Round steel blanks, 10 to 20 mm across, are picked up by one end and must come out centred between two gripper jaws. Heights are from the gripper's mounting face and widths from its middle plane, with the jaws shut. A jaw's outer face stands at 18 mm, is 16 mm wide and ends at 96 mm. It has M5 threads at 74 and 90 mm, each ringed by an 8 mm centring sleeve that stands out 2.5 mm. The gripper's housing ends at 66 mm. Blanks lie along the gripper's axis and are held between about 190 and 218 mm. Each jaw moves out 10 mm and presses with up to 280 N. There are four per robot, 1,600 a year.

The finger bolts on outside the jaw and cranks inward to the middle, so its profile is cut by laser from 12 mm plate. A 120° V, 3.2 mm deep, runs along the tip and touches a blank on two lines. It centres 8 to 22 mm, and with the jaws open a 20 mm bar slides in lengthwise with about 2 mm to spare on each side.

The weakest section is at the upper screw, where hole and sleeve seat leave little metal: 280 N × 114 mm makes about 265 MPa. Common aluminium would be near its yield there, and the blanks would score it. Wear steel of 450 HB answers both.

Seat, sleeve bores and V are milled in one set-up, because their distance decides where the blank is centred. The sleeve bores are 2.6 mm deep, so the finger lies on the jaw and not on the sleeves. Its foot begins at 68 mm, 2 mm clear of the housing.

The model, in FreeCAD:

```python
"""Finger. x is the width from the gripper's middle plane, y the height above the finger's foot, which lies 68 mm above the gripper's mounting face, and z runs through the plate."""

import math
import FreeCAD as App
import Part
from FreeCAD import Vector

LEAD = 0.5  # lead-in chamfer
CLEAR = {3: 3.4, 4: 4.5, 5: 5.5, 6: 6.6, 8: 9, 16: 18}

JAW_X = 18
JAW_TOP = 96
JAW_SCREWS = (74, 90)
FINGER_T, FINGER_FOOT = 12, 68
FINGER = [(17.5, 0), (30, 0), (30, 70), (10, 125), (8, 150), (1, 150), (1, 122), (17.5, 72)]  # across, along
JAW_SLEEVE, JAW_SLEEVE_SEAT = (8, 5), 2.6  # a centring sleeve round each screw locates the finger and takes side knocks
FINGER_VEE = (120, 3.2, (106, 156))  # angle, depth, from and to; it centres blanks of 8 to 22 mm


def blended(points, radius, sharp=()):
    """A polygon with its corners rounded, but for those listed by number."""
    points = [Vector(x, y, 0) for x, y in points]
    corners = []
    for k, p in enumerate(points):
        if k in sharp:
            corners.append((p,))
            continue
        a = (points[k - 1] - p).normalize()
        b = (points[(k + 1) % len(points)] - p).normalize()
        half = a.getAngle(b) / 2
        run = radius / math.tan(half)
        middle = p + (a + b).normalize() * (radius / math.sin(half) - radius)
        corners.append((p + a * run, middle, p + b * run))
    edges = []
    for k, corner in enumerate(corners):
        edges.append(Part.LineSegment(corners[k - 1][-1], corner[0]).toShape())
        if len(corner) == 3:
            edges.append(Part.Arc(*corner).toShape())
    return Part.Face(Part.Wire(edges))


FINGER_SEAT_L = JAW_TOP - FINGER_FOOT + 2


def finger_outline():
    return blended(FINGER, 8, (0, 1, 4, 5))


finger = finger_outline().extrude(Vector(0, 0, FINGER_T))

# Screw holes
for z in JAW_SCREWS:
    finger = finger.cut(Part.makeCylinder(CLEAR[5] / 2, FINGER[1][0] - JAW_X + 1,
                                          Vector(JAW_X - 1, z - FINGER_FOOT, FINGER_T / 2), Vector(1, 0, 0)))

# V-groove, with a narrow flat at its bottom
angle, depth, (low, high) = FINGER_VEE
floor = 0.02
half = depth * math.tan(math.radians(angle / 2)) + floor
x, middle = FINGER[5][0], FINGER_T / 2
vee = Part.Face(Part.makePolygon([
    Vector(x, low, middle - half),
    Vector(x, low, middle + half),
    Vector(x + depth, low, middle + floor),
    Vector(x + depth, low, middle - floor),
    Vector(x, low, middle - half),
]))
finger = finger.cut(vee.extrude(Vector(0, high - low, 0)))

# Jaw seat, open at the foot and on both sides
finger = finger.cut(Part.makeBox(JAW_X - FINGER[0][0], FINGER_SEAT_L + 6, FINGER_T + 12,
                                 Vector(FINGER[0][0], -6, -6)))

# Sleeve seats with their lead-in
for z in JAW_SCREWS:
    y, r = z - FINGER_FOOT, JAW_SLEEVE[0] / 2
    finger = finger.cut(Part.makeCone(r + LEAD, r, LEAD, Vector(JAW_X, y, FINGER_T / 2), Vector(1, 0, 0)))
    finger = finger.cut(Part.makeCylinder(r, JAW_SLEEVE_SEAT - LEAD,
                                          Vector(JAW_X + LEAD, y, FINGER_T / 2), Vector(1, 0, 0)))

result = finger.removeSplitter()
Part.show(result)
```
